A motor stator needs an outer ring that closes the magnetic circuit behind 24 teeth, holds them, and seats in the joint's aluminium housing. The housing bore is 85 E7, and the ring is bonded there over a height of 13 mm. Each tooth, one every 15 degrees, slides in along the axis. Its root is 2.33 mm wide at radius 40.7 and 2.8 mm at radius 41.2, where it ends with 0.1 mm corners. A coil on each tooth has a flat outer face, 10 mm wide, at radius 40.625. Flux alternates at 700 Hz. The rotor pulls each tooth inward with about 42 N, and the torque on the teeth peaks at 4.2 N m. The housing may run 60 K above its bonding temperature. Yearly need: 10,000.

Flux turns through every direction in this ring, so it is non-oriented steel, in 0.2 mm sheets for the 700 Hz. Each sheet is stamped whole: one die then sets the 85 js8 seat and the spacing of all 24 slots.

The inside is a 24-sided polygon with its flats at radius 40.7. A round bore of that radius would foul the coils, whose flat faces have corners at radius 40.9. The ring is 1.45 mm deep at the polygon's corners.

The slots follow the tooth roots with 0.02 mm for glue at the flanks and none at the end, so the teeth seat steel on steel and the bore stays true. Outside, a groove 1.6 mm wide and 0.6 deep lies behind each slot, with rounded lips.

That leaves a web of 0.7 mm, the weak spot. The hot housing stretches it to an estimated 250 MPa, still to be tested.

CAD program (build123d, mm):

```python
"""Yoke ring. Closed laminated ring, with a dovetail slot inside and a groove outside for each tooth."""

from math import radians, tan
from build123d import *

STATOR_D = 85  # ISO 286 js8, bonded in a housing bore of 85 E7
STACK = 13
TEETH = 24
PITCH = 360 / TEETH
TOOTH_W, YOKE_X = 2.8, 40.7
GROOVE_W, GROOVE_X, GROOVE_LIP_R = 1.6, 41.9, 0.4
ROOT_X, ROOT_R, DOVETAIL = 41.2, 0.1, 25  # no wider than the tooth, so that the coil passes over it
ROOT = [(YOKE_X, TOOTH_W / 2 - (ROOT_X - YOKE_X) * tan(radians(DOVETAIL))), (ROOT_X, TOOTH_W / 2)]
CORE_GLUE = 0.02  # bond line at the flanks; the root's end seats steel on steel


def both_sides(points):
    return [(x, -y) for x, y in points] + points[::-1]


with BuildSketch() as slot:
    Polygon(*both_sides([(x, y + CORE_GLUE) for x, y in [(YOKE_X - 1, ROOT[0][1]), *ROOT]]), align=None)
    fillet(slot.vertices().group_by(Axis.X)[-1], ROOT_R)
with BuildPart() as yoke:
    with BuildSketch() as section:
        Circle(STATOR_D / 2)
        with PolarLocations(GROOVE_X + GROOVE_W / 2, TEETH):
            Rectangle(GROOVE_W, GROOVE_W, mode=Mode.SUBTRACT)
        fillet(section.vertices().group_by(SortBy.DISTANCE)[-1], GROOVE_LIP_R)
        RegularPolygon(YOKE_X, TEETH, major_radius=False, rotation=PITCH / 2, mode=Mode.SUBTRACT)
        with PolarLocations(0, TEETH):
            add(slot.sketch, mode=Mode.SUBTRACT)
    extrude(amount=STACK)

result = yoke.part
```
